On a robot's turret the cable harness makes an open loop beside the shoulder. Please design the guard that carries this loop and shields it from knocks.

Measure x forward and y to the left from the turret's axis, and h up from its deck.

- M6 threads in the deck: (−146, 12), (−146, 38) and (−43, 73).
- The harness is 17 mm thick. Two clips with M6 screws hold it against the right-hand side of a surface at y = 53, at x = −133, h = 193 and x = −127, h = 92.
- It then leaves to the left, crossing that surface at x = −92, h = 58.
- A rubber-sleeved stop post, 52 mm across, stands at x = −54, h = 192, from y = 50 outward. Keep clear of it.
- The robot's arm strikes this post with a lug, which swings down to about h = 210 and reaches back to x = −139. The lug's right-hand side is at y = 64. Keep clear of it too.

The load is the harness's weight and an occasional knock, in grinding dust. 1,500 a year.

One piece of 3 mm S355, laser cut and bent, gives the clip surface, a side wall and the feet without a weld. All bends have a 3 mm inner radius.

The main face lies from y = 53 to 56 and has two 6.6 mm holes for the clips. Most of its lower edge stops 82 mm above the deck, so the harness passes beneath with about 15 mm to spare. Above h = 116 the front edge steps back to x = −90, 10 mm from the post's sleeve. The arm's lug passes the face at 8 mm.

A 50 mm wall is folded along the rear edge and covers the loop from behind. It runs down to a foot with two screws. A narrow leg of the main face ends in a second foot with one screw. Face and wall stand square to each other, so each stiffens the other. Beside the upper clip the face has a 12 × 42 mm slot.

CAD program (build123d, mm):

```python
"""Cable guard. Its x is the brief's x, its y is h + 358, and its z counts to the right from the brief's y = 56."""

import math
from collections import namedtuple
from build123d import *

CLEARANCE = {4: 4.5, 5: 5.5, 6: 6.6, 8: 9, 10: 11, 12: 13.5, 16: 17.5, 20: 24}


def corners(a0, a1, b0, b1):
    return [(a0, b0), (a1, b0), (a1, b1), (a0, b1)]


CUT = Mode.SUBTRACT
Leaf = namedtuple("Leaf", "outline holes folds windows", defaults=((), (), ()))


def fold_frame(start, end):
    return Pos(*end) * Rot(0, 0, math.degrees(math.atan2(start[1] - end[1], start[0] - end[0])))


def fold_centre(fold, t):
    """How high over the leaf's underside the fold's axis lies. The inner radius is one thickness."""
    return 2 * t if fold[2] > 0 else -t


def past_fold(fold, t):
    """Where a folded leaf lies on its parent."""
    return fold_frame(*fold[:2]) * Pos(0, 0, fold_centre(fold, t)) * Rot(fold[2], 0, 0) * Pos(0, 0, -fold_centre(fold, t))


def folded(leaf, t, at=Location()):
    with BuildSketch(at) as blank:
        Polygon(*leaf.outline, align=None)
        for window in leaf.windows:
            Polygon(*window, align=None, mode=CUT)
        for x, y, d in leaf.holes:
            with Locations((x, y)):
                Circle(d / 2, mode=CUT)
    extrude(blank.sketch, t, dir=Plane(at).z_dir)
    for fold in leaf.folds:
        edge = at * fold_frame(*fold[:2])
        with BuildSketch(edge * Rot(90, 0, 0)) as section:
            Rectangle(math.dist(*fold[:2]), t, align=Align.MIN)
        revolve(section.sketch, Axis((edge * Pos(0, 0, fold_centre(fold, t))).position, Plane(edge).x_dir * fold[2]), abs(fold[2]))
        folded(fold[3], t, at * past_fold(fold, t))


def holes(places, d):
    return [(*place, d) for place in places]


BRACKET_T = 3
DECK = 358
GUARD_SCREWS = [(-146, 12), (-146, 38), (-43, 73)]
GUARD_Y, GUARD_CLIPS = 56, [(-133, 551), (-127, 450)]
GUARD_FOOT = DECK + 2 * BRACKET_T
GUARD = Leaf([(-162, 440), (-60, 440), (-60, GUARD_FOOT), (-26, GUARD_FOOT), (-26, 474), (-90, 474), (-90, 600), (-102, 612), (-162, 612)], holes(GUARD_CLIPS, CLEARANCE[6]), [
    ((-60, GUARD_FOOT), (-26, GUARD_FOOT), -90, Leaf(corners(0, 34, 0, 26), holes([(-26 - x, y - GUARD_Y - BRACKET_T) for x, y in GUARD_SCREWS[2:]], CLEARANCE[6]))),
    ((-162, 612), (-162, 440), 90, Leaf([(0, 0), (172, 0), (172, 50), (-76, 50), (-76, 3), (0, 3)], folds=[
        ((-76, 50), (-76, 3), 90, Leaf(corners(0, 47, 0, 28), holes([(GUARD_Y - 9 - y, x + 162) for x, y in GUARD_SCREWS[:2]], CLEARANCE[6])))]))],
    [corners(-122, -110, 556, 598)])
leaf = GUARD
t = BRACKET_T

with BuildPart() as piece:
    folded(leaf, t)

result = piece.part
```
